This part passes a robot joint's torque from its reducer to the next link. The datum is the reducer's output face; distances run away from the reducer.

- The output ring has a 44 mm pilot bore, eight M8 threads on a 70 mm circle from 22.5°, and a 4 mm hole on that circle at 0° for a clocking pin with a 3 mm shank.
- The next link's socket has a 118 mm bore. Its mouth is at 2 mm and its floor, a ledge at least 4 mm wide, at 20 mm.
- Eight M6 countersunk screws enter through the socket's wall at 11 mm, from 22.5°.
- A steel tube, 25 mm outside and 22 mm inside, must be held true to the axis and turn with this part. Cables run through it.
- Torque and tilting moment: 330 N m each.
- 300 a year.

Pilot, tube seat and socket fit must share one axis, so the part is turned from aluminium bar, then drilled, reamed, tapped and anodised.

A 10 mm web takes the eight M8 bolts. At 15 kN each and a friction of 0.15 they hold 8 × 15 × 0.15 × 35 = 630 N m, so the bolts are not sheared. The clocking pin only sets the angle.

A 43.96 mm pilot, 4 mm long, centres the part in the ring. The tube is pressed 7 mm deep into a 24.96 mm seat and stops on a step; the 22 mm hole behind it continues the tube's bore.

The rim is 117.9 mm across. The 0.1 mm of play lets a whole arm be lowered in. Its end stands on the socket's ledge. A 12 mm wall gives the M6 screws their thread; torque puts about 330 / 0.059 / 8 = 700 N on each. Inside the rim the part is hollow, to save mass.

The part in CadQuery (millimetres):

```python
"""Output flange 32. The reducer's output face is at z = -1, and distances from it run toward -z."""

import math
import cadquery as cq

CLEARANCE = {3: 3.4, 4: 4.5, 5: 5.5, 6: 6.6, 8: 9, 10: 11}
SLIP = 0.04
TIGHT = 0.04
LEAD_IN = 0.5
SEAL_GAP = 3
SHOULDER_SOCKET = dict(bore=118, play=0.1, depth=18, screw=6, count=8, rim=12)
LARGE = dict(output=SHOULDER_SOCKET,
             # the inside of the shoulder modules
             out_pilot=44, out_bolt=8, out_circle=70, out_bolts=8, web=10, tube=(25, 22))
OUTPUT_PROUD = 1
OUT_PILOT_LENGTH = 4
TUBE_SEAT = 7
DIAMOND = dict(hole=3)  # the clocking pin's head is relieved toward the pilot, so that it only sets the angle


def outline(profile):
    """A turned profile's corners as (radius, z), with its chamfers worked in.
    A corner is (diameter, z) or (diameter, z, chamfer)."""
    points = []
    for k, (d, z, *more) in enumerate(profile):
        if more:
            for other in (profile[k - 1], profile[(k + 1) % len(profile)]):
                run = math.hypot((other[0] - d) / 2, other[1] - z)
                points.append(((d + (other[0] - d) * more[0] / run) / 2, z + (other[1] - z) * more[0] / run))
        else:
            points.append((d / 2, z))
    return points


def spigot_thread(socket, wall):
    """A tapped hole of the spigot that stands in that socket, on the x axis."""
    return (
        cq.Workplane("YZ", origin=(socket["bore"] / 2 + 1, 0, -SEAL_GAP - socket["depth"] / 2))
        .circle(socket["screw"] / 2)
        .extrude(-(wall + 2))
    )


def output_flange_profile(j):
    s, face = j["output"], -OUTPUT_PROUD
    end, hollow, pilot_top = -SEAL_GAP - s["depth"], s["bore"] - 2 * s["rim"], face + OUT_PILOT_LENGTH
    spigot, pilot = s["bore"] - s["play"], j["out_pilot"] - SLIP
    seat, bore = j["tube"][0] - TIGHT, j["tube"][1]
    return [(bore, face - j["web"], 1), (hollow, face - j["web"]), (hollow, end, LEAD_IN), (spigot, end, LEAD_IN), (spigot, face, LEAD_IN), (pilot, face),
            (pilot, pilot_top, LEAD_IN), (seat, pilot_top, LEAD_IN), (seat, pilot_top - TUBE_SEAT), (bore, pilot_top - TUBE_SEAT)]


j = LARGE

flange = (
    cq.Workplane("XZ")
    .polyline(outline(output_flange_profile(j)))
    .close()
    .revolve(360, (0, 0, 0), (0, 1, 0))
    .copyWorkplane(cq.Workplane("XY", origin=(0, 0, -OUTPUT_PROUD)))
    .polarArray(j["out_circle"] / 2, 180 / j["out_bolts"], 360, j["out_bolts"])
    .hole(CLEARANCE[j["out_bolt"]], j["web"])
    .pushPoints([(j["out_circle"] / 2, 0)])
    .hole(DIAMOND["hole"], j["web"])
)

socket = j["output"]
thread = spigot_thread(socket, socket["rim"])
for k in range(socket["count"]):
    flange = flange.cut(thread.rotate((0, 0, 0), (0, 0, 1), (k + 0.5) * 360 / socket["count"]))

result = flange
```
